Right-hand end wall of an 11 kV switch cabinet, indoors. Datum: the lower front corner of its outer face; d runs back, z up, w into the cabinet.

- The back panel lies at d = 938, the top at z = 1,848.
- At w = 17: M8 floor bolts at d = 80 and 860; 4 mm rivets to the back at z = 350 and 1,250, and to the top at d = 120; 4.8 tapping screws for the front cover at z = 1,160 and 1,780.
- Rivets through the wall (d, z): (260, 1,246), (860, 1,246), (164, 1,180), (164, 1,760).
- Three 33 A cables leave at d = 355, 565 and 775, z = 685, in grommets for 50 mm holes. A control cable leaves at (100, 1,700), in one for 32 mm.
- Small wires are tied at d = 45, z = 560 to 1,040, every 160.
- Two lifting plates, 70 wide and 6 thick, are welded to the outer face near the top, at d = 260 and 820: 1.8 kN each.
- 300 a year.

All four edges need something to screw or rivet to, so the wall becomes a tray: 2 mm galvanised sheet, 938 x 1,848, with 30 mm flanges folded inward and relieved corners. The fixings at w = 17 then fall near the middle of each flange's flat. Galvanised sheet needs no coating indoors, except where the lifting plates are welded on: there the zinc is ground off first, as its fumes are harmful, and the bare steel gets zinc-rich paint afterwards, on the inside too.

Every hole is laser-cut in the flat. Rivet holes are 4.1, pilots for the tapping screws 3.8. The floor holes are 11 for M8 bolts, which takes up error between the cabinet and the welded floor.

Each power cable gets its own 50 mm hole. A steel sheet that closes round a single phase heats at high current, but at 33 A that is slight, so I don't slit the steel between the holes. Pairs of small slots beside the front edge take the cable ties directly, with no clips.

In the lift, 1.8 kN on a strip 70 x 2 is 13 MPa of plain pull. But the plates lie outside the wall, so the pull runs 3 + 1 = 4 mm off the sheet's middle: 7.2 N m, or 154 MPa more if that strip bears it alone. The sheet beside it shares this, and it tears only at 270 MPa or more, so 2 mm holds, though not amply. A sling that leans in over the cabinet would bend the wall far more: the slings must hang plumb, from a spreader beam.

The part in build123d (millimetres):

```python
"""Cubicle end right."""

from build123d import *

def grid(us, vs):
    return [(u, v) for u in us for v in vs]


def row(count, pitch, middle=0):
    return [middle + (k - (count - 1) / 2) * pitch for k in range(count)]


CLEAR = {4: 4.5, 5: 5.5, 6: 6.6, 8: 9, 10: 11, 12: 13.5, 16: 17.5}
RIVET_HOLE, TAPPING_PILOT = 4.1, 3.8
CUT = Mode.SUBTRACT
BASE_H = 160
SKIN_T = 2
FLOOR_T = 3
INNER_R = 4
FLANGE = 30  # of partitions and cabinet sides
BEAM_T = 8
JOIST_TOP = BASE_H - BEAM_T
FLOOR_Z = JOIST_TOP + FLOOR_T
BAY = 750
POLE_YS = row(3, 210, 565)  # behind the cubicle's front
FOOT_X = BAY / 2 - 19
MV_FOOT_YS = (80, 860)
MV_CABLE_Z = 840
MV_GROMMET = 50
AUX_HOLE = 32
MV_D, MV_H, MV_HALF = 940, 1850, BAY / 2 - 2
SWITCH_Z = 1330
WALL_Y = 180
SHELL_SPLIT = -30
SHELL_FLANGE = 20
DECK_Z = SWITCH_Z + SHELL_SPLIT - SHELL_FLANGE
UPPER_TERMINAL = 300
MV_BUS_T = 15
BAY_BOLT_YS, BAY_BOLT_ZS, FOOT_HOLE = (230, 880), (150, 1812), 11
SIDE_RIVETS = [(y, DECK_Z - 34) for y in (260, 860)], [(WALL_Y - 16, z) for z in (1180, 1760)]
BACK_RIVET_ZS, TOP_RIVET_Y, COVER_SCREWS = (350, 1250), 120, grid((-FOOT_X, FOOT_X), (1160, 1780))
TRIP_CABLE = (100, 1700)
SIDE_TIE_Y = 45
SIDE_TIE_ZS = row(4, 160, 800)


def outline(points):
    area = sum(a[0] * b[1] - a[1] * b[0] for a, b in zip(points, [*points[1:], points[0]]))
    with BuildSketch() as sketch:
        Polygon(*(points if area > 0 else points[::-1]), align=None)
    return sketch.sketch


def rectangles(places, width, height, radius=0):
    with BuildSketch() as sketch:
        with Locations(*places):
            RectangleRounded(width, height, radius) if radius else Rectangle(width, height)
    return sketch.sketch


def circles(places, diameter):
    with BuildSketch() as sketch:
        with Locations(*places):
            Circle(diameter / 2)
    return sketch.sketch


def tie_slots(places, turn=0, width=3):
    """Pairs of slots, through which a cable tie passes; the cable runs along the second axis, or so far turned from it."""
    with BuildSketch() as sketch:
        with Locations(*[Location(place, turn) for place in places]):
            with GridLocations(width + 5, 0, 2, 1):
                Rectangle(width, 7)
    return sketch.sketch


def folded(points, thickness, radius=None):
    """Section of bent sheet. The points run along one face, with the metal on their left (on their right if the thickness is negative)."""
    radius = radius or abs(thickness)
    face = [Vector(p) for p in points]
    ways = [(b - a).normalized() for a, b in zip(face, face[1:])]
    lefts = [Vector(-w.Y, w.X) for w in (ways[0], *ways, ways[-1])]
    back = [p + (a + b) * (thickness / (1 + a.dot(b))) for p, a, b in zip(face, lefts, lefts[1:])]
    inside, outside = [], []
    for p, q, a, b in zip(face[1:], back[1:], ways, ways[1:]):
        hollow = a.cross(b).Z * thickness < 0
        inside.append(p if hollow else q)
        outside.append(q if hollow else p)
    sharp = outline([(p.X, p.Y) for p in face + back[::-1]])
    with BuildSketch() as sketch:
        add(sharp)
        for bends, size in ((inside, radius), (outside, radius + abs(thickness))):
            fillet([v for v in sketch.vertices() if any((Vector(v) - p).length < 1e-4 for p in bends)], size)
    return sketch.sketch


def prism(sketch, axis, start, end, mode=Mode.ADD):
    """Extrudes a sketch along X (drawn in y, z), Y (drawn in x, z) or Z (drawn in x, y)."""
    low, high = sorted((start, end))
    plane = {"X": Plane.YZ.offset(low), "Y": Plane.XZ.offset(-high), "Z": Plane.XY.offset(low)}[axis]
    extrude(plane.location * sketch, high - low, dir=plane.z_dir, mode=mode)


def holes(diameter, axis, start, end, places=((0, 0),)):
    prism(circles(places, diameter), axis, start, end, CUT)


def tray(x0, x1, z0, z1, depth, radius=INNER_R):
    """A sheet on y = 0 with four flanges folded toward +y and relieved corners."""
    (x0, x1), bend = sorted((x0, x1)), SKIN_T + radius
    prism(folded([(x0, depth), (x0, 0), (x1, 0), (x1, depth)], SKIN_T, radius), "Z", z0 + bend, z1 - bend)
    prism(folded([(depth, z1), (0, z1), (0, z0), (depth, z0)], SKIN_T, radius), "X", x0 + bend, x1 - bend)


side = 1
window = False
cables = True

def web(points):
    return [(side * y, z) for y, z in points]
inset = MV_HALF - FOOT_X
with BuildPart() as part:
    tray(0, side * (MV_D - SKIN_T), 0, MV_H - SKIN_T, FLANGE)
    holes(RIVET_HOLE, "Y", 0, SKIN_T, web(SIDE_RIVETS[0] + SIDE_RIVETS[1]))
    holes(RIVET_HOLE, "X", side * (MV_D - 5), side * MV_D, grid([inset], BACK_RIVET_ZS))
    holes(RIVET_HOLE, "Z", MV_H - 5, MV_H, web([(TOP_RIVET_Y, inset)]))
    holes(TAPPING_PILOT, "X", 0, side * SKIN_T, [(inset, z) for _, z in COVER_SCREWS[:2]])
    holes(FOOT_HOLE, "Z", 0, SKIN_T, web(grid(MV_FOOT_YS, [inset])))
    if window:
        prism(rectangles(web([(POLE_YS[1] - MV_BUS_T / 2, SWITCH_Z + UPPER_TERMINAL)]), 700 + MV_BUS_T, 300, 30), "Y", 0, SKIN_T, CUT)
        holes(CLEAR[8], "Y", 0, SKIN_T, web(grid(BAY_BOLT_YS, BAY_BOLT_ZS)))
    if cables:
        holes(MV_GROMMET, "Y", 0, SKIN_T, web(grid(POLE_YS, [MV_CABLE_Z - FLOOR_Z])))
        holes(AUX_HOLE, "Y", 0, SKIN_T, web([TRIP_CABLE]))
        prism(tie_slots(web(grid([SIDE_TIE_Y], SIDE_TIE_ZS))), "Y", 0, SKIN_T, CUT)

result = part.part
```
